This outlet leads a servo motor's 9 mm power cable out along the housing, toward the shaft, and must hold a 50 N pull on it. It stands on a flat (z = 0) with M2.5 threads at x = ±7.5, y = 0, which go through the 4.3 mm wall into the motor, may rise 20 mm, and covers a wire slot 15 x 6 centred at y = 4.2. The cable lies along y at z = 5.6 and leaves toward negative y. Round it comes a rubber horseshoe 12.4 mm wide and 2.2 long, starting at y = -10.2, moulded to a gasket 20 mm wide, 1 thick, from y = -11 to 7.8; further in, a ring 9.8 mm across and 2.5 long is crimped to the jacket. It meets water jets, oil and a warm housing, and 20,000 are made a year.

A hollow block with pockets is a moulding at this volume. PBT-GF30 V0 resists oil, heat and flame.

The block is 22 mm wide, runs from y = -12 to 8.8 and is 13 mm high, just enough to roof the lying cable. Its outer walls are about 2 mm, and 1.4 mm over the horseshoe. The front corners beside the horseshoe are solid, though, about 5 mm thick, and may sink or hold voids; they must be cored from above, to walls of about 1.5 mm, before the mould is cut. Walls of 2 mm would leave the mould a core only 1 mm thick, which would soon bend or break. The cable's arch is open at the foot and flares downward, so the core draws straight out and the mould needs no slide.

Behind the front wall a seat 12 mm wide and 3.4 long squeezes the horseshoe. A 1 mm rib follows, with an 8.6 mm arch. The crimped ring catches behind it on 0.6 mm all round the upper half, about 8.7 mm², so 50 N presses with 6 N/mm².

Underneath, a recess 0.8 mm deep takes the gasket, and the rim round it stands on the housing and limits the squeeze. The screws sit in pockets at z = 8.4, so their heads stay below the top. They are set with thread locker, which also keeps water from following the threads into the motor.

The model, in CadQuery:

```python
"""Power outlet."""

import cadquery as cq
from math import cos, radians, sin, tan

DRAFT = 1
CLEAR = {2: 2.4, 2.5: 2.9, 3: 3.4, 4: 4.5}
OUTLET_W = 22
GASKET_GAP = 0.8
GROMMET_WALL = 1.5
GROMMET_FLARE = 5
SEAT_L, RIB_T, ARCH_GRIP = 3.4, 1, 0.4
CRIMP_L = 2.5
POWER_FRONT = -12
POWER_BACK = 8.8
POWER_H = 13
POWER_WALL = 2
POWER_SCREWS, POWER_SEAT_Z, POWER_POCKET_W = [(-7.5, 0), (7.5, 0)], 8.4, 6.6
POWER_CABLE_D = 9
POWER_CABLE_Z = 5.6
POWER_SEAL_Y, POWER_JACKET_END = -10.2, -2


def polar(radius, angle):
    return radius * cos(radians(angle)), radius * sin(radians(angle))


def oblong(x0, x1, y0, y1, radius=0, z=0):
    sketch = cq.Sketch().rect(x1 - x0, y1 - y0)
    if radius:
        sketch = sketch.vertices().fillet(radius).reset()
    return cq.Workplane("XY", origin=((x0 + x1) / 2, (y0 + y1) / 2, z)).placeSketch(sketch)


def cable_arch(diameter, height, flare=1.3 * DRAFT, foot=-1, y=0):
    """An outline that is round above the cable and flares down to its foot."""
    x, rise = polar(diameter / 2, flare)
    spread = x + (height + rise - foot) * tan(radians(flare))
    return (
        cq.Workplane("XZ", origin=(0, y, 0))
        .moveTo(x, height + rise)
        .threePointArc((0, height + diameter / 2), (-x, height + rise))
        .lineTo(-spread, foot)
        .lineTo(spread, foot)
        .close()
    )


def horseshoe(cable_d, height, length):
    """The seal round a cable that runs along y, or its seat; from y = 0 over that length."""
    diameter = cable_d + 2 * GROMMET_WALL
    block = oblong(-diameter, diameter, 0, length).extrude(height + diameter, taper=DRAFT)
    return cable_arch(diameter, height, GROMMET_FLARE).extrude(length + 1, both=True).intersect(block)


RIB_END, CRIMP_FROM = SEAT_L + RIB_T, SEAT_L + RIB_T + 0.2  # inward from the seal's outer face


def power_plan(inset, radius):
    return oblong(inset - OUTLET_W / 2, OUTLET_W / 2 - inset, POWER_FRONT + inset, POWER_BACK - inset, radius)


def screw_slots(width, z):
    x = POWER_SCREWS[1][0] + 3
    return cq.Workplane("XY", origin=(0, 0, z)).pushPoints([(-x, 0), (x, 0)]).slot2D(6 + width, width)


def power_outlet_room():
    """The hollow under the power outlet"""
    roof = POWER_H - POWER_WALL + 0.2
    half, rib = OUTLET_W / 2 - POWER_WALL, POWER_SEAL_Y + RIB_END
    room = oblong(-half, half, rib, POWER_BACK - POWER_WALL, 0.6).extrude(roof, taper=DRAFT)

    # round the pockets
    pocket = oblong(
        POWER_SCREWS[1][0] - POWER_POCKET_W / 2 - 1.3, OUTLET_W, POWER_FRONT, POWER_POCKET_W / 2 + 1.3, 4.5, z=roof
    ).extrude(POWER_SEAT_Z - 1.6 - roof, taper=DRAFT)
    room = room.cut(pocket).cut(pocket.mirror("YZ"))

    # screw bosses
    room = room.cut(screw_slots(5.6, roof).extrude(-roof, taper=DRAFT))

    # collar and jacket
    for diameter, end in (
        (POWER_CABLE_D + 1.3, POWER_SEAL_Y + CRIMP_FROM + CRIMP_L),
        (POWER_CABLE_D + 0.2, POWER_JACKET_END),
    ):
        room = room.union(cable_arch(diameter, POWER_CABLE_Z, foot=0, y=rib + 0.2).extrude(rib - end))

    return (
        room.union(horseshoe(POWER_CABLE_D, POWER_CABLE_Z, SEAT_L).translate((0, POWER_SEAL_Y, 0)))
        .union(power_plan(0.9, 0.4).extrude(GASKET_GAP))
        .union(cable_arch(POWER_CABLE_D - ARCH_GRIP, POWER_CABLE_Z).extrude(1 - POWER_FRONT))
    )


outlet = power_plan(0, 1).extrude(POWER_H, taper=2 * DRAFT).faces(">Z").edges().fillet(0.4)
outlet = outlet.cut(screw_slots(POWER_POCKET_W, POWER_H).extrude(POWER_SEAT_Z - POWER_H, taper=DRAFT))
outlet = outlet.cut(power_outlet_room())
outlet = outlet.cut(
    cq.Workplane("XY").pushPoints(POWER_SCREWS).circle(CLEAR[2.5] / 2 + 0.1).extrude(POWER_SEAT_Z, taper=DRAFT)
)

result = outlet
```
